Please design the removable cover for the front end of a field robot's tub. It keeps out rain, mud and the washing hose, and carries no load. Measure x forward from the robot's middle, z from the ground and y from the centre line.

The cover lies on the edges of two 5 mm side plates, outer faces at y = ±212. Their edge runs through (x, z) = (353, 126), (401, 174), (401, 241) and (267, 358). M4 threads wait at y = ±201 down the slope, 28.3, 91.3 and 154.3 mm from that edge's top corner, and at y = ±199 on the chin, at (378, 151). Two bumper brackets, 20 wide and 25 high, come through the nose at y = ±107, z = 222. They are bolted against the tub's floor, which turns up behind chin and nose as far as z = 237. On each bracket, from x = 404 to 444, stands a 20 mm wide leg of the tower above, and the bumper crosses the brackets' front ends.

Above, two rails lie at z = 358 and a cross rail ends at x = 243. A foam strip, 20 mm thick and 28 high when free, must be squeezed between your part and the deck's underside at z = 378. We need five a year.

One folded sheet can follow chin, nose and slope, so there is no joint for water to enter. I take 2 mm 5052, laser-cut, folded and powder coated. At five a year a pressed hood would never pay for its die.

The sheet is 424 mm wide, flush with the side plates' outer faces, so it covers their edges and water runs off outside. Eight 4.5 mm holes meet the M4 threads. The bracket openings are 22 x 27 mm, 1 mm clear all round. Left open, that gap would let in the washing hose: the floor's rim behind it ends only 1.5 mm above the openings. So a bead of neutral-cure silicone sealant fills it round each bracket, laid before the legs go on and hide it. It is wiped flush with the nose, to stay clear of the legs.

The top edge needs a third bend. It turns inward as a ledge about 25 mm wide, which gives the foam strip a flat seat and squeezes it from 28 to 20.5 mm under the deck. The ledge is 413 mm wide, so that it drops between the side plates with half a millimetre each side. It lies 0.5 mm below the rails and ends 3 mm short of the cross rail, so the cover comes off forward without touching them. The legs, 1 mm ahead of the nose, and the bumper do stand in its way: first unscrew the bumper, and lift off the deck with the tower, its legs and the drained tank. Then cut the sealant round the brackets, and lay a fresh bead once the cover is back on, before the legs return.

CAD program (FreeCAD, mm):

```python
"""Front cover."""

import FreeCAD as App
import Part
from FreeCAD import Vector

SIDES = (-1, 1)
CLEAR = {3: 3.4, 4: 4.5, 5: 5.5, 6: 6.6, 8: 9}  # clearance holes by thread
TUB_HALF, BELLY, TUB_TOP = 212, 126, 358
NOSE_X, NOSE_LOW, NOSE_HIGH, TOP_X = 403, 173, 242, 270
CHIN_X = NOSE_X - (NOSE_LOW - BELLY)
SIDE_T = 5
COVER_T = 2
INSIDE = TUB_HALF - SIDE_T
LEDGE_X = 246
LEDGE_PLAY = 0.5
CLEAT = 12
COVER_SCREWS = (26, 89, 152)  # down the slope
CHIN_SCREW_Y = 199
DOOR_FROM = 12
BUMPER_Z = 222
BRACKET_Y = 107
BRACKET_W = 20
BRACKET_H = 25


def drill(shape, places, direction, diameter, depth):
    """Holes that run in the given direction from each place."""
    return shape.cut([Part.makeCylinder(diameter / 2, depth, place, direction) for place in places])


def inset(points, by):
    """The line that runs to the left of the given one, in the XZ plane."""
    ways = [(b - a).normalize() for a, b in zip(points, points[1:])]
    normals = [Vector(-w.z, 0, w.x) for w in ways]
    mitres = [normals[0], *((a + b) / (1 + a.dot(b)) for a, b in zip(normals, normals[1:])), normals[-1]]
    return [p + m * by for p, m in zip(points, mitres)]


def folded(points, thickness, half_width):
    """Folded sheet that lies to the left of the line, with all bends to the left; their inside radius is the thickness."""
    other = inset(points, thickness)
    face = Part.Face(Part.makePolygon([*points, *other[::-1], points[0]]))
    strip = face.translated(Vector(0, -half_width, 0)).extrude(Vector(0, 2 * half_width, 0))
    for outer, inner in zip(points[1:-1], other[1:-1]):
        for corner, radius in ((outer, 2 * thickness), (inner, thickness)):
            edges = [e for e in strip.Edges if e.CenterOfMass.distanceToPoint(corner) < 0.01]
            strip = strip.makeFillet(radius, edges)
    return strip


DOWN_SLOPE = Vector(NOSE_X - TOP_X, 0, NOSE_HIGH - TUB_TOP).normalize()
OFF_SLOPE = Vector(-DOWN_SLOPE.z, 0, DOWN_SLOPE.x)
CHIN_SCREWS = [Vector((CHIN_X + NOSE_X) / 2, side * CHIN_SCREW_Y, (BELLY + NOSE_LOW) / 2) for side in SIDES]


def on_slope(s, y=0):
    """The point that lies so far down the slope, on the cover's outside."""
    return Vector(TOP_X + s * DOWN_SLOPE.x, y, TUB_TOP + s * DOWN_SLOPE.z)


cover_line = [
    Vector(CHIN_X + 2, 0, BELLY + 2),
    Vector(NOSE_X, 0, NOSE_LOW),
    Vector(NOSE_X, 0, NOSE_HIGH),
    on_slope(3),
]
sheet = folded(cover_line, COVER_T, TUB_HALF)
ledge = [on_slope(DOOR_FROM), on_slope(-LEDGE_PLAY / DOWN_SLOPE.z), Vector(LEDGE_X, 0, TUB_TOP - LEDGE_PLAY)]  # between the side plates, under the rails
sheet = sheet.fuse(folded(ledge, COVER_T, INSIDE - LEDGE_PLAY)).removeSplitter()

cover_screws = [on_slope(s, side * (INSIDE - CLEAT / 2)) for s in COVER_SCREWS for side in SIDES]
sheet = drill(sheet, cover_screws, OFF_SLOPE * -1, CLEAR[4], COVER_T)
sheet = drill(sheet, CHIN_SCREWS, Vector(-1, 0, 1), CLEAR[4], COVER_T)

# the bumper's brackets pass here, and sealant fills the gap round them
width, height = BRACKET_W + 2, BRACKET_H + 2
for side in SIDES:
    corner = Vector(NOSE_X - COVER_T, side * BRACKET_Y - width / 2, BUMPER_Z - height / 2)
    window = Part.makeBox(COVER_T, width, height, corner)
    window = window.makeFillet(1, [e for e in window.Edges if e.BoundBox.XLength > COVER_T / 2])
    sheet = sheet.cut(window)

result = sheet.removeSplitter()
Part.show(result)
```
